At each end of its travel, the carriage of a wafer slide runs against a urethane-capped bolt. Design the block that holds this bolt. Datum: deck z 0; bolt axis x 0; y 0 where the cap meets the carriage, with y counted away from the carriage.

- Bolt: M3, 15 mm long under its head, axis at z 26. Head and cap together are 5 mm long. It is set 2 mm either way and locked by a nut 2.4 mm thick.
- Deck: M3 threads at x 0, y 0 and y 6.
- A cowl stands at x −4.5 and a circuit board at x 5.5.
- On the carriage's side of y 0, an arm passes over at z 18.5.
- At the front end, a cover stands at y 23.
- Load: the drive's peak of 24 N along the bolt.
- Clean room, wiped with alcohol.
- Two per slide, so 240 a year.

The load acts 26 mm above the deck, in a strip only 10 mm wide. An L-shaped block fits: a wall for the bolt, and a foot that lies under the bolt and points toward the carriage. The push tips the block about its rear edge, and both screws stand ahead of that edge, where they hold it down: 24 × 26/(9.5 + 15.5) = 25 N each.

The block is 7 mm wide, enough for the 5.5 mm screw heads. The wall is 6 mm thick and 30 mm high. At its root the stress is 24 × 20/(7 × 6²/6) = 11 MPa, which is low for 6061-T6. Its thickness also gives the bolt 6 mm of thread.

In the middle setting, 4.5 mm lies between wall and bolt head. That leaves room for the lock nut even with the bolt turned 2 mm in. The foot is 6 mm high, so the screw heads end at z 9, well below the passing arm.

Milled from flat bar and black anodised.

The part in CadQuery (millimetres):

```python
"""Stop block. Origin: on the deck, under the wall's back; foot and bumper point along +y."""

import cadquery as cq

CLEAR = {2: 2.4, 2.5: 2.9, 3: 3.4, 4: 4.5}
STOP_W = 7
STOP_L = 19
STOP_H = 30
STOP_WALL, STOP_FOOT, STOP_SCREWS = 6, 6, (9.5, 15.5)
BUMPER_Z = 26

wall = cq.Workplane("XY").box(STOP_W, STOP_WALL, STOP_H, centered=(True, False, False))
foot = cq.Workplane("XY").box(STOP_W, STOP_L, STOP_FOOT, centered=(True, False, False))

stop = (
    wall.union(foot)
    .copyWorkplane(cq.Workplane("XY", origin=(0, 0, STOP_FOOT)))
    .pushPoints([(0, y) for y in STOP_SCREWS])
    .hole(CLEAR[3], STOP_FOOT)
    .copyWorkplane(cq.Workplane("XZ"))
    .pushPoints([(0, BUMPER_Z)])
    .hole(3, STOP_WALL)
)

result = stop
```
